Under the floor plate of a shuttle hangs the housing of a belt-driven steering axis. Measured down from the plate's underside: a 25 x 42 x 9 mm bearing spans 18 to 27 mm and takes 270 N upward and 570 N sideways; the shaft's 70 mm flange has its top at 28 mm, with a 6 mm pin at 30 mm radius that stands 6.5 mm up and must be stopped at ±140° from the line to the gearmotor, against 12 N m; the turning fork lies at 35 mm. An 81 mm pulley is driven through a 9 mm belt from a gearmotor 117.2 mm away, which slides 2 mm each way, has M4 screws 62 mm apart and stands level with the plate's underside. The pulley's flange has its underside at 16 mm, and the screw head under the motor's pinion reaches down to 21.2 mm. A 5 mm lid with two 5 mm dowels covers the pulley's end; M5 screws come down through the plate. We need 800 a year, dust-tight enough for a sorting hall.

The bearing seat needs a close fit and the motor's face must lie square to it, so the case is milled from 6061, from above and from below, and anodised.

In plan it is a teardrop, 52 mm radius at the pulley and 36 mm at the motor, with 10 mm walls that carry the M5 and M4 threads in their middle. At 33 mm high it clears the fork by 2 mm. The pulley has 1.5 mm of air round it.

The bearing goes in from below against a 2 mm shoulder, so the shuttle's weight on the wheel presses it home. A 71 mm recess round the flange makes a labyrinth against dust.

The stop is a groove 7 mm wide in the same face. At 12 N m the pin presses its end with 12 / 0.03 = 400 N, and 5.5 mm of metal stays between groove and bearing.

Only the pulley's end is stepped down 5 mm for the lid. The motor stands on the full height, so the belt can be laid and tightened with the lid off.

At the motor's end the case's top is open for the belt, and in the plate's 49 mm opening the motor's 30 mm foot and 42 mm body leave gaps up to 9.5 mm wide, through which dust would fall on the belt. So a strip of soft foam rubber, 5 mm thick like the plate, fills the opening on each side of the motor. It is cut 2.5 mm wider than the gap at the middle of the motor's slide, 12 mm beside the foot and 6 mm beside the body, so that it still touches a motor that stands 2 mm farther off. The strips are glued to the plate's edge once the belt is tight and the case is screwed up. They must be renewed whenever the case comes down, because the motor drags through them.

CAD program (CadQuery, mm):

```python
"""Steering case. The gearmotor stands on its raised end, so the belt is laid and tightened with the lid off.

z runs up from the hall's floor, and the plate's underside lies at PAN_Z. The steering axis is at x = y = 0, the gearmotor toward +x.
"""

import math
import cadquery as cq

PITCH = {3: 0.5, 4: 0.7, 5: 0.8, 6: 1, 8: 1.25, 12: 1.75}  # ISO metric coarse
TIGHT = 0.02  # an N7 seat under its bearing's size


def sin(a):
    return math.sin(math.radians(a))


def cos(a):
    return math.cos(math.radians(a))


def tan(a):
    return math.tan(math.radians(a))


def grid(xs, ys):
    return [(x, y) for x in xs for y in ys]


def both(v, about=0):
    return (about - v, about + v)


PAN_Z = 152
CASE_R = (52, 36)
CASE_WALL = 10
CASE_Z, LID_T, LID_END, CASE_FLOOR = 119, 5, 72, 3
LID_Z = PAN_Z - LID_T
BOSS_TOP, WELL_X, WELL_W = 135.5, 44, 48  # the floor under the pulley, and the well beyond it
FLANGE_D = 70
STEER_RANGE, STOP_R, STOP_PLAY, STOP_GROOVE_TOP = 140, 30, 0.5, 131.5  # a pin of the flange runs in a groove of the case
FLANGE_PIN_D = 6
LOWER_BEARING, LOWER_BEARING_Z = (25, 42, 9), 125  # 6905
BELT_C = 117.2
CASE_SCREWS = [(cos(a) * (CASE_R[0] - CASE_WALL / 2), sin(a) * (CASE_R[0] - CASE_WALL / 2)) for a in (75, 180, 285)] + [(BELT_C + CASE_R[1] - CASE_WALL / 2, 0)]
CASE_DOWELS = grid((62,), both(39))
DOWEL_D = 5
DOWEL_DEEP = 11
CASE_THREAD_Z = 135
GEARMOTOR_SCREWS = grid((BELT_C,), both(31))
GEARMOTOR_THREAD = 10


def level(z):
    return cq.Workplane("XY", origin=(0, 0, z))


def holes(points, d, z, deep, core, core_deep):
    """Holes from a level down into the part, each with a deeper core hole that ends in a drill's point."""
    hole = (
        cq.Workplane("XZ")
        .polyline([
            (0, 0),
            (d / 2, 0),
            (d / 2, -deep),
            (core / 2, -deep),
            (core / 2, -core_deep),
            (0, -core_deep - core / 2 / tan(70)),
        ])
        .close()
        .revolve(360, (0, 0, 0), (0, 1, 0))
    )
    tools = cq.Workplane("XY")
    for x, y in points:
        tools = tools.add(hole.translate((x, y, z)))
    return tools


def tapped(points, d, z, deep):
    """Blind threads, with the core hole three pitches deeper."""
    return holes(points, d, z, deep, round(d - PITCH[d], 1), deep + 3 * PITCH[d])


def teardrop(z, inset=0):
    big, small = (r - inset for r in CASE_R)
    lean = math.degrees(math.asin((big - small) / BELT_C))
    a, b = (big * sin(lean), big * cos(lean)), (BELT_C + small * sin(lean), small * cos(lean))
    return (
        level(z)
        .moveTo(*a)
        .lineTo(*b)
        .threePointArc((BELT_C + small, 0), (b[0], -b[1]))
        .lineTo(a[0], -a[1])
        .threePointArc((-big, 0), a)
        .close()
    )


def case_well(z):
    end = BELT_C + WELL_W / 2
    return level(z).center((WELL_X + end) / 2, 0).slot2D(end - WELL_X, WELL_W)


def stop_groove(z):
    """Its two ends stop the fork."""
    half = STEER_RANGE - math.degrees(STOP_PLAY / STOP_R)
    r = FLANGE_PIN_D / 2 + STOP_PLAY
    c, s = cos(half), sin(half)
    inner, outer = STOP_R - r, STOP_R + r
    return (
        level(z)
        .moveTo(outer * c, -outer * s)
        .threePointArc((outer, 0), (outer * c, outer * s))
        .threePointArc((STOP_R * c - r * s, STOP_R * s + r * c), (inner * c, inner * s))
        .threePointArc((inner, 0), (inner * c, -inner * s))
        .threePointArc((STOP_R * c - r * s, -STOP_R * s - r * c), (outer * c, -outer * s))
        .close()
    )


LID_GAP, LABYRINTH_Z = 0.5, LOWER_BEARING_Z - 0.5

case = teardrop(CASE_Z).extrude(PAN_Z - CASE_Z).faces("<Z").edges().chamfer(1)

lid_space = level(LID_Z).box(2 * BELT_C, 2 * BELT_C, LID_T, centered=(False, True, False))
case = case.cut(lid_space.translate((LID_END + LID_GAP - 2 * BELT_C, 0, 0)))
case = case.cut(teardrop(BOSS_TOP, CASE_WALL).extrude(PAN_Z - BOSS_TOP))  # beyond the lid, foam rubber in the plate's opening keeps dust out
case = case.cut(case_well(CASE_Z + CASE_FLOOR).extrude(PAN_Z - CASE_Z - CASE_FLOOR))

# labyrinth round the shaft's flange, the bearing's seat with its countersink, and the bore above
labyrinth_r = (FLANGE_D + 1) / 2
seat_r = (LOWER_BEARING[1] - TIGHT) / 2
sink_r = (LOWER_BEARING[1] + 0.8) / 2
bore_r = (LOWER_BEARING[1] - 4) / 2
seat_top = LOWER_BEARING_Z + LOWER_BEARING[2]
shaft_space = (
    cq.Workplane("XZ")
    .polyline([
        (0, CASE_Z),
        (labyrinth_r, CASE_Z),
        (labyrinth_r, LABYRINTH_Z),
        (sink_r, LABYRINTH_Z),
        (seat_r, LABYRINTH_Z + sink_r - seat_r),
        (seat_r, seat_top),
        (bore_r, seat_top),
        (bore_r, PAN_Z),
        (0, PAN_Z),
    ])
    .close()
    .revolve(360, (0, 0, 0), (0, 1, 0))
)
case = case.cut(shaft_space)
case = case.cut(stop_groove(LABYRINTH_Z).extrude(STOP_GROOVE_TOP - LABYRINTH_Z))

case = case.cut(tapped(CASE_SCREWS, 5, PAN_Z, PAN_Z - CASE_THREAD_Z))
case = case.cut(tapped(GEARMOTOR_SCREWS, 4, PAN_Z, GEARMOTOR_THREAD))
case = case.cut(holes(CASE_DOWELS, DOWEL_D, LID_Z, DOWEL_DEEP, DOWEL_D - 0.2, DOWEL_DEEP + 2))

result = case
```
